This is the small gear on the motor shaft of a robot vacuum's wheel drive, the fastest and noisiest mesh in the gearbox.

The steel shaft is 2.3 mm in diameter, plain, and stands 11.3 mm out of the motor's face. Keep the gear more than 4 mm from that face, where screw heads lie, and no further out than the shaft's end.

It drives an acetal wheel 11.18 mm away at 2.6 to 1. That wheel has 39 teeth of normal module 0.4, a left-hand helix of 15 degrees and a profile shift of −0.3. Its teeth lie between 7.9 and 10.9 mm from the motor's face. The wheel is slid in along its axis after the motor is fitted.

Speed is 6,460 rpm at 2.9 mN m, and stall torque is 14 mN m in both directions. The gearbox is greased. Volume: 200,000 a year.

Ratio and mate settle the teeth: 15 of module 0.4 with a right-hand helix of 15 degrees. A shift of +0.3 keeps the small gear free of undercut and cancels the wheel's −0.3, so the centre distance stays standard.

Brass cuts cleanly, runs well against acetal and holds a press fit on steel without a key. The blank is turned and reamed from bar, then hobbed on its own bore, so that the teeth run true to the shaft. At this speed any runout would be heard.

The bore is 2.28 mm, 0.02 under the shaft, and 1.6 mm of brass remains between it and the tooth roots. The gear is 5 mm long although the wheel is only 3 mm wide. The extra length goes to the press fit, and the wheel stays covered as it floats endwise. Chamfers of 0.3 mm at both ends let the wheel's teeth slide in.

The model, in CadQuery:

```python
"""Pinion, on the Z axis. Z points away from the motor, whose face lies at Z = -14."""

import math
import cadquery as cq


def polar(radius, angle):
    return radius * math.cos(math.radians(angle)), radius * math.sin(math.radians(angle))


LEAD_IN = 0.3
PRESSURE_ANGLE = 20
THINNING = 0.05  # taken off each tooth for backlash
ROOT_FILLET = 0.38  # in modules, as on the ISO 53 rack

MODULE, COUNT, SHIFT = 0.4, 15, 0.3
LOW, HIGH = -7.7, -2.7
HELIX = 15
PITCH_R = MODULE * COUNT / 2 / math.cos(math.radians(HELIX))
TIP_R = PITCH_R + MODULE * (1 + SHIFT)
ROOT_R = PITCH_R - MODULE * (1.25 - SHIFT)
TWIST = math.degrees((HIGH - LOW) * math.tan(math.radians(HELIX)) / PITCH_R)

SHAFT_D = 2.3
SHAFT_SEAT_D = SHAFT_D - 0.02


def rounded_flank(flank, fillet_r):
    """The root fillet's start and middle, then the flank from the fillet to the tip, as (radius, angle)."""
    curve = cq.Edge.makeSpline([cq.Vector(*polar(radius, angle)) for radius, angle in flank])

    def fillet_centre(t):
        along = curve.tangentAt(t)
        return curve.positionAt(t) + cq.Vector(-along.y, along.x) * fillet_r

    # the fillet touches the root circle where its centre lies fillet_r outside it
    low, high = 0.0, 0.5
    for _ in range(40):
        t = (low + high) / 2
        if fillet_centre(t).Length < ROOT_R + fillet_r:
            low = t
        else:
            high = t

    centre = fillet_centre(t)
    start = centre.normalized() * ROOT_R
    end = curve.positionAt(t)
    middle = centre + ((start - centre) + (end - centre)).normalized() * fillet_r
    points = [start, middle] + [curve.positionAt(t + (1 - t) * k / 8) for k in range(9)]
    return [(p.Length, math.degrees(math.atan2(p.y, p.x))) for p in points]


def tooth_outline():
    """Involute teeth with rounded roots in plan, with one tooth on +X."""
    pressure = math.atan(math.tan(math.radians(PRESSURE_ANGLE)) / math.cos(math.radians(HELIX)))
    base_r = PITCH_R * math.cos(pressure)
    half = (math.pi / 2 + 2 * SHIFT * math.tan(math.radians(PRESSURE_ANGLE))) / COUNT - THINNING / 2 / PITCH_R

    def half_angle(radius):
        roll = math.acos(min(base_r / radius, 1))
        return math.degrees(half + math.tan(pressure) - pressure - math.tan(roll) + roll)

    step = 360 / COUNT
    radii = [ROOT_R] + [base_r + (TIP_R - base_r) * (k / 4) ** 1.5 for k in range(5)]
    flank = rounded_flank([(radius, half_angle(radius)) for radius in radii], ROOT_FILLET * MODULE)
    root_angle = flank[0][1]

    outline = cq.Workplane("XY", origin=(0, 0, LOW)).moveTo(*polar(ROOT_R, -root_angle))
    for middle in (k * step for k in range(COUNT)):
        rising = [polar(radius, middle - angle) for radius, angle in flank]
        falling = [polar(radius, middle + angle) for radius, angle in reversed(flank)]
        outline = (
            outline.threePointArc(rising[1], rising[2])
            .spline(rising[3:], includeCurrent=True)
            .threePointArc(polar(TIP_R, middle), falling[0])
            .spline(falling[1:-2], includeCurrent=True)
            .threePointArc(falling[-2], falling[-1])
            .threePointArc(polar(ROOT_R, middle + step / 2), polar(ROOT_R, middle + step - root_angle))
        )
    return outline.close()


# the helical teeth have one tooth on +X at their lower face
teeth = tooth_outline().twistExtrude(HIGH - LOW, TWIST)

# turned blank: chamfered tooth ends, and a bore with a chamfer at its mouth
seat_r = SHAFT_SEAT_D / 2
blank = (
    cq.Workplane("XZ")
    .polyline([
        (seat_r, LOW + LEAD_IN),
        (seat_r + LEAD_IN, LOW),
        (TIP_R - LEAD_IN, LOW),
        (TIP_R + 1, LOW + 1 + LEAD_IN),
        (TIP_R + 1, HIGH - 1 - LEAD_IN),
        (TIP_R - LEAD_IN, HIGH),
        (seat_r, HIGH),
    ])
    .close()
    .revolve(360, (0, 0), (0, 1))
)

result = teeth.intersect(blank)
```
